We need the fixed outer gear of a planetary stage in an underwater propeller drive. It is also the casing between the motor housing and the tail housing: oil inside, sea water outside, 0.5 bar between them.

- The sun has 30 teeth. Three planets of 24 teeth, module 1.5, 20 degrees, 16 mm wide, run on a 40.5 mm radius. The stage must give 3.6 to 1.
- Each housing has a 123.94 mm spigot with an O-ring of 2 mm cord. The spigots' ends stand 23 mm apart, and each is 7.5 mm long.
- Six M5 screws at 67.5 mm radius run from one housing to the other.
- The assembled drive passes through a 148 mm bore.

Torque on this gear: 33 N m, 65 N m at peak. Eight a year.

A ratio of 3.6 with a 30-tooth sun needs 2.6 × 30 = 78 teeth, which also fits the planets: 30 + 2 × 24 = 78.

- **Material:** the outside stands in sea water, so it is 316. That cannot be case hardened like a normal gear, but the load is small. At peak each planet pushes with 65 / 0.0585 / 3 = 370 N, or about 39 MPa at the tooth root with a form factor of 0.4. Wear is to be watched.
- **Making:** the blank is turned and the teeth are wire-cut right through. A broach for a 121 mm hole would not pay at eight a year.
- **Ends:** a 124 mm recess, 8 mm deep, takes each spigot and leaves 22 mm of teeth. Its mouth has a lead-in 1.1 mm deep and 3 mm long, so the O-ring is not cut.
- **Outside:** 146 mm, which passes the bore with 1 mm each side. The six 5.5 mm holes keep 2.75 mm of metal both ways, and 1.65 mm at the mouths of the lead-ins.

CAD program (CadQuery, mm):

```python
"""Ring gear."""

import math
import cadquery as cq

CLEAR = {3: 3.4, 4: 4.5, 5: 5.5, 6: 6.6, 8: 9, 10: 11, 12: 13.5, 16: 17.5, 20: 21, 24: 25, 30: 31}
O_LEAD = (1.1, 3)  # the 20 degree lead-in of a bore that an O-ring enters: across and along


def sin(a):
    return math.sin(math.radians(a))


def cos(a):
    return math.cos(math.radians(a))


def circle(r, count, start=0):
    """Evenly spaced points on a pitch circle."""
    return [(r * cos(start + 360 * k / count), r * sin(start + 360 * k / count)) for k in range(count)]


MODULE = 1.5
ANNULUS = 78
BACKLASH = 0.12
GEAR_W, GEAR_OD, GEAR_PILOT, GEAR_RECESS, GEAR_SCREWS = 22, 146, 124, 8, circle(67.5, 6, 30)
LENGTH = GEAR_W + 2 * GEAR_RECESS


def teeth(count, backlash):
    """The involute outline of an annulus's hole, with a tooth on +x."""
    pitch, base = MODULE * count / 2, MODULE * count / 2 * cos(20)
    tip, root = pitch + 1.25 * MODULE, pitch - 0.9 * MODULE
    middle = (root + tip) / 2

    def roll(r):
        return math.degrees(math.tan(math.acos(base / r)) - math.acos(base / r))

    def half(r):
        return math.degrees((math.pi * MODULE / 2 - backlash) / 2 / pitch) + roll(pitch) - roll(r)

    def at(k, r, a):
        return (r * cos(360 * k / count + a), r * sin(360 * k / count + a))

    profile = cq.Workplane("XY").moveTo(*at(0, root, -half(root)))
    for k in range(count):
        if k > 0:
            profile = profile.lineTo(*at(k, root, -half(root)))
        profile = (
            profile.threePointArc(at(k, middle, -half(middle)), at(k, tip, -half(tip)))
            .threePointArc(at(k, tip, 0), at(k, tip, half(tip)))
            .threePointArc(at(k, middle, half(middle)), at(k, root, half(root)))
        )
    return profile.close()


def ring_gear_blank(hole):
    r = GEAR_PILOT / 2
    half = [(hole / 2, GEAR_RECESS), (r, GEAR_RECESS), (r, O_LEAD[1]), (r + O_LEAD[0], 0), (GEAR_OD / 2, 0)]
    points = half + [(u, LENGTH - z) for u, z in half[::-1]]
    return cq.Workplane("XZ").polyline(points).close().revolve(360, (0, 0, 0), (0, 1, 0))


tooth_space = teeth(ANNULUS, -BACKLASH).extrude(40).rotate((0, 0, 0), (0, 0, 1), 180 / ANNULUS)
screw_holes = cq.Workplane("XY").pushPoints(GEAR_SCREWS).circle(CLEAR[5] / 2).extrude(40)

result = ring_gear_blank(100).cut(tooth_space).cut(screw_holes)
```
